This block ties together the spine, drives and electrics of a small robot. Datum: centre of the floor plate's top; x right, y forward, z up.

- Brittle floor plate: M4 from below at (±39, ±30), (0, ±67). Wheels at x = ±143 carry 32 N each.
- Spine: two 22 mm square tubes at y = ±29, lower ends at z = 5. Inner walls have 4.5 mm holes at z = 17 and 59, outer walls 8 mm driver holes. Push at z = 519: 20 N. No rattle.
- Motors along x, in cradles 41 mm wide with tongues 6 x 50 mm at x = ±(47 to 53). They lift out upward.
- Motor brackets: 45 mm wide, x = ±(58.5 to 103).
- Circuit board, 66 x 90 mm, upright, facing rearward: back at (52, −41.5, 54). Screw holes at x = 24 and 50, z = 14 and 94. Leads cross its top and need tying.
- Battery plug at (−42, −49, 29), facing rearward, screws 25 mm apart vertically. The battery drawer's socket, seated at y = −62, slides onto it.
- Leads cross between the tubes.
- 100 a year.

So many seats must line up that one print is simpler than a set of brackets. It is PETG, printed on its foot, so that sockets and grooves stand upright.

A tower 75 mm high holds the tubes 70 mm deep. The sockets are 22.5 mm, with all the fore-and-aft play outward. M4 screws into heat-set inserts draw each tube's inner wall against the core, so nothing rattles. The 20 N push loads the upper screw with 20 × (519 − 17)/42 = 239 N; at 0.4 N m it clamps with about 500 N. The holes for the inserts are 5.6 mm wide, as the usual M4 insert needs; 5 mm would be 0.6 mm too tight.

Cheeks with grooves open at the top take the cradles. From them, outriggers run out to x = ±100 beside the brackets, tapering from 49 to 8 mm high. They stiffen the block from wheel to wheel and spare the plate.

A 4 mm wall on two webs carries the board on posts, and an arm with a waist above it holds a cable tie. The arm juts out 22.5 mm at z = 100, so it is printed on support. A pillar takes the battery plug. A duct 12 mm wide and 10 deep crosses the tower's top for the leads.

CAD program (CadQuery, mm):

```python
"""Base block. Takes both tubes, the motors' stabilisers in grooves that are open at the top, the drive board with its leads, and the battery plug; it stands on z = 0. The constants that end in _Z are heights over the ground, which lies FLOOR = 39 mm lower."""

import math
import cadquery as cq

M4_HOLE = 4.5
PILOT = 2.3  # for ST2.9 tapping screws in plastic
NUTS = {3: (5.5, 2.4), 4: (7, 3.2)}  # ISO 4032: across flats, high
INSERT = (5.6, 8)  # M4 heat-set insert: its hole across, and its length
NUT_PLAY = 0.2
PRINT_PLAY = 0.3
SLOT_PLAY = 0.4
LEAD_IN = 0.8
LEAD_SLOPE = math.tan(math.radians(40))
PLATE_Z = 34
PLATE_T = 5
FLOOR = PLATE_Z + PLATE_T
BLOCK_SCREWS = [(39, 30), (0, 67)]
NUT_FLOOR = 3
TUBE = 22
TUBE_Y = 29
TUBE_Z = 44
TUBE_BOLT_Z = (56, 98)
TUBE_ACCESS = 8
CORE_Y = TUBE_Y - TUBE / 2  # the faces of the base block that the tubes are drawn against
SOCKET = TUBE + 0.5
BLOCK_FOOT_H, BLOCK_FOOT_R, TOWER_W, TOWER_Z = 7, 8, 32, 114
CHEEK_T, CHEEK_X, CHEEK_Z = 4.5, 58, 88
OUTRIGGER_X, OUTRIGGER_TIP = 100, 8
TONGUE_X, TONGUE_W, TONGUE_Y = 47, 6, 25
DUCT_W, DUCT_H = 12, 10
BOARD = (66, 90)
BOARD_X, BOARD_Y, BOARD_Z = 52, -41.5, 93  # the middle of its back
BOARD_SCREWS, BOARD_RESTS = [(x, y) for x in (-28, -2) for y in (-40, 40)], [(30, y) for y in (-40, -11, 15, 40)]
POST_H, POST_D, REST_D, BACK_T, BACK_WINDOW = 3, 7, 4, 4, (26, 50)
ARM_X, ARM_END, ARM_W, ARM_T, ARM_GAP = 75, -61, 16, 4, 1
ARM_Z = BOARD_Z + BOARD[1] / 2 + ARM_GAP + ARM_T  # its top
TIE_Y = -56
TIE_BAND = (2.5, 1)
TIE_LOOP = (11, 7.5)
CAN_D = 35
BRACKET_W = 45
STABILISER_X = 44
STABILISER_WALL = 3
STABILISER_W = CAN_D + 2 * STABILISER_WALL
XT60 = (8.2, 15.8)
XT60_FLANGE = (16, 34, 2.5)
XT60_SCREWS = 25
XT60_SHROUD = 7.5
DOCK_X, DOCK_Y, DOCK_Z, DOCK_W, DOCK_H, DOCK_T, DOCK_SLACK = -42, -62, 68, 20, 48, 7, 0.5  # DOCK_Y: the drawer's face that carries the socket
PILLAR_Y = DOCK_Y + 2 * XT60_FLANGE[2] + XT60_SHROUD + DOCK_SLACK  # the base block's face that carries the plug
UP = (True, True, False)


def mirrored(points, both=True):
    """The points with their mirror images left and right, and if both, front and rear too."""
    return sorted({(i * x, j * y) for x, y in points for i in (1, -1) for j in ((1, -1) if both else (1,))})


DOCK_SCREWS = mirrored([(0, XT60_SCREWS / 2)])


def board_plane(z=0):
    """The drive board's back, for a piece that stands z over the ground; its own z points rearward."""
    return cq.Plane(origin=(BOARD_X, BOARD_Y, BOARD_Z - z), xDir=(1, 0, 0), normal=(0, -1, 0))


def dock(on_drawer, z=0):
    """The seat of the battery connector's flange on the drawer or on the base block; its own z points at the other half."""
    return cq.Plane(
        origin=(DOCK_X, DOCK_Y if on_drawer else PILLAR_Y, DOCK_Z - z),
        xDir=(1, 0, 0),
        normal=(0, 1 if on_drawer else -1, 0),
    )


def tube_way(z, depth):
    """The sockets of both tubes, from z down, with their lead-ins; all their play lies away from the core."""
    y = CORE_Y + SOCKET / 2
    wide = SOCKET + 2 * LEAD_SLOPE
    way = cq.Workplane("XY", origin=(0, y, z)).rect(SOCKET, SOCKET).extrude(-depth)
    lead_in = (
        cq.Workplane("XY", origin=(0, y, z - 1))
        .rect(SOCKET, SOCKET)
        .workplane(offset=1)
        .rect(wide, wide)
        .loft()
    )
    return way.union(lead_in).mirror("XZ", union=True)


def dock_holes(seat):
    """Window and pilot holes under the flange of a battery connector; the window lets the connector find its mate."""
    window = cq.Workplane(seat).rect(*(side + 2 * DOCK_SLACK for side in XT60)).extrude(-DOCK_T)
    pilots = cq.Workplane(seat).pushPoints(DOCK_SCREWS).circle(PILOT / 2).extrude(-DOCK_T)
    return window.union(pilots)


def nut_well(size, depth):
    across = NUTS[size][0] + NUT_PLAY
    corners = across / math.cos(math.pi / 6)
    wide = (across + LEAD_IN * LEAD_SLOPE) / math.cos(math.pi / 6)
    well = cq.Workplane("XY").polygon(6, corners).extrude(depth)
    lead_in = (
        cq.Workplane("XY", origin=(0, 0, depth - LEAD_IN / 2))
        .polygon(6, corners)
        .workplane(offset=LEAD_IN / 2)
        .polygon(6, wide)
        .loft()
    )
    return well.union(lead_in)


channel, height, cheek = STABILISER_W + 2 * PRINT_PLAY, TOWER_Z - FLOOR, CHEEK_Z - FLOOR
(wing_x, wing_y), (_, toe_y) = BLOCK_SCREWS
back_y, back_end, back_top = BOARD_Y + POST_H, BOARD_X + BOARD[0] / 2, BOARD_Z + BOARD[1] / 2 - FLOOR

outrigger = (
    cq.Workplane("XZ", origin=(0, wing_y, 0))
    .polyline([(CHEEK_X, 0), (OUTRIGGER_X, 0), (OUTRIGGER_X, OUTRIGGER_TIP), (CHEEK_X, cheek)])
    .close()
    .extrude(wing_y - BRACKET_W / 2 - PRINT_PLAY)
    .faces("<Y")
    .edges(cq.selectors.LengthNthSelector(-1))
    .chamfer(LEAD_IN)
    .mirror("YZ", union=True)
    .mirror("XZ", union=True)
)

arm_bottom = ARM_Z - FLOOR - ARM_T
arm = (
    cq.Workplane("XY", origin=(ARM_X, (back_y + BACK_T + ARM_END) / 2, arm_bottom))
    .box(ARM_W, back_y + BACK_T - ARM_END, ARM_T, centered=UP)
    .edges("|Z and <Y")
    .fillet(2)
)
arm = arm.cut(  # a waist keeps the tie in its place
    cq.Workplane("XY", origin=(ARM_X, TIE_Y, arm_bottom))
    .rarray(TIE_LOOP[0] + ARM_W, 1, 2, 1)
    .rect(ARM_W, TIE_BAND[0] + 2 * SLOT_PLAY)
    .extrude(ARM_T)
)
arm = arm.union(
    cq.Workplane("XY", origin=(ARM_X, back_y + BACK_T / 2, back_top)).box(ARM_W, BACK_T, ARM_GAP, centered=UP)
)
arm = arm.faces(">Z").edges("|X").edges("<Y or >Y").chamfer(LEAD_IN)  # where the leads run on and off

# foot
block = (
    cq.Workplane("XY")
    .polyline([
        (CHEEK_X, wing_y),
        (wing_x, wing_y + BLOCK_FOOT_R + 2),
        (TOWER_W / 2, TUBE_Y + TOWER_W / 2 + 3),
        (0, toe_y),
        (0, 0),
        (CHEEK_X, 0),
    ])
    .close()
    .extrude(BLOCK_FOOT_H)
    .mirror("YZ", union=True)
    .mirror("XZ", union=True)
)
block = block.union(
    cq.Workplane("XY").slot2D(2 * toe_y + 2 * BLOCK_FOOT_R, 2 * BLOCK_FOOT_R, 90).extrude(BLOCK_FOOT_H)
)

# cheeks beside the motors, thickened round their grooves
block = block.union(cq.Workplane("XY").box(2 * CHEEK_X, channel + 2 * CHEEK_T, cheek, centered=UP))
block = block.union(
    cq.Workplane("XY")
    .pushPoints(mirrored([((CHEEK_X + STABILISER_X) / 2, 0)]))
    .rect(CHEEK_X - STABILISER_X, 2 * wing_y)
    .extrude(cheek)
)

# tower
block = block.union(
    cq.Workplane("XY").box(TOWER_W, 2 * TUBE_Y + TOWER_W, height, centered=UP).edges("|Z").fillet(3)
)
block = block.cut(
    cq.Workplane("XY")
    .pushPoints(mirrored([(TOWER_W / 2 + CHEEK_X / 2, 0)]))
    .rect(CHEEK_X, channel)
    .extrude(height)
)
block = block.union(outrigger)  # they stand on the plate beside the brackets, so that the block, not the acrylic, spans from wheel to wheel

# the board's back wall, on two webs
block = block.union(
    cq.Workplane("XY", origin=(TOWER_W / 2, back_y, 0)).box(back_end - TOWER_W / 2, BACK_T, back_top, centered=False)
)
block = block.union(arm)
for x, top in ((CHEEK_X, cheek), (back_end, OUTRIGGER_TIP)):
    block = block.union(
        cq.Workplane("XY", origin=(x - BACK_T, back_y, 0)).box(BACK_T, -back_y - wing_y, top, centered=False)
    )

# a pointed window lets air at the board's back
wide, high = (side / 2 for side in BACK_WINDOW)
block = block.cut(
    cq.Workplane(board_plane(FLOOR))
    .workplane(offset=-POST_H)
    .center(BOARD_SCREWS[0][0] / 2, 0)
    .polyline([(-wide, -high), (wide, -high), (wide, high - wide), (0, high), (-wide, high - wide)])
    .close()
    .extrude(-BACK_T)
)
block = block.union(cq.Workplane(board_plane(FLOOR)).pushPoints(BOARD_RESTS).circle(REST_D / 2).extrude(-POST_H))
block = block.union(cq.Workplane(board_plane(FLOOR)).pushPoints(BOARD_SCREWS).circle(POST_D / 2).extrude(-POST_H))
block = block.cut(
    cq.Workplane(board_plane(FLOOR)).pushPoints(BOARD_SCREWS).circle(PILOT / 2).extrude(-(POST_H + BACK_T))
)

# pillar for the battery plug, on a web to the cheek
block = block.union(
    cq.Workplane("XY", origin=(-CHEEK_X, PILLAR_Y, 0))
    .box(DOCK_X + DOCK_W / 2 + CHEEK_X, DOCK_T, DOCK_H, centered=False)
)
block = block.union(
    cq.Workplane("XY", origin=(-CHEEK_X, PILLAR_Y, 0)).box(DOCK_T, -PILLAR_Y - wing_y, DOCK_H, centered=False)
)
block = block.cut(dock_holes(dock(on_drawer=False, z=FLOOR)))

groove_w, groove_l = TONGUE_W + 2 * PRINT_PLAY, 2 * (TONGUE_Y + PRINT_PLAY)
groove_at = (TONGUE_X + TONGUE_W / 2, 0, cheek - 1)
groove_lead = (  # lead-in
    cq.Workplane("XY", origin=groove_at)
    .rect(groove_w, groove_l)
    .workplane(offset=1)
    .rect(groove_w + 2 * LEAD_SLOPE, groove_l + 2 * LEAD_SLOPE)
    .loft()
)
groove = cq.Workplane("XY", origin=groove_at).rect(groove_w, groove_l).extrude(-height)
block = block.cut(groove_lead.mirror("YZ", union=True))
block = block.cut(groove.mirror("YZ", union=True))

block = block.cut(tube_way(height, TOWER_Z - TUBE_Z))
block = block.cut(  # lightening well between the tubes
    cq.Workplane("XY").box(TUBE, DUCT_W - 2, height, centered=UP).edges("|Z").fillet(3)
)
block = block.cut(  # duct for the leads that cross the tower
    cq.Workplane("XY", origin=(0, 0, height)).rect(TOWER_W, DUCT_W).extrude(-DUCT_H)
)

bolts = [(0, z - FLOOR) for z in TUBE_BOLT_Z]
inserts = cq.Workplane("XZ", origin=(0, -CORE_Y, 0)).pushPoints(bolts).circle(INSERT[0] / 2).extrude(-(INSERT[1] + 1.5))
access = cq.Workplane("XZ", origin=(0, -CORE_Y, 0)).pushPoints(bolts).circle(TUBE_ACCESS / 2).extrude(TOWER_W)
block = block.cut(inserts.mirror("XZ", union=True))
block = block.cut(access.mirror("XZ", union=True))

block = block.cut(
    cq.Workplane("XY").pushPoints(mirrored(BLOCK_SCREWS)).circle(M4_HOLE / 2).extrude(BLOCK_FOOT_H)
)
well = nut_well(4, BLOCK_FOOT_H - NUT_FLOOR)
for x, y in mirrored(BLOCK_SCREWS):
    block = block.cut(well.translate((x, y, NUT_FLOOR)))

result = block
```
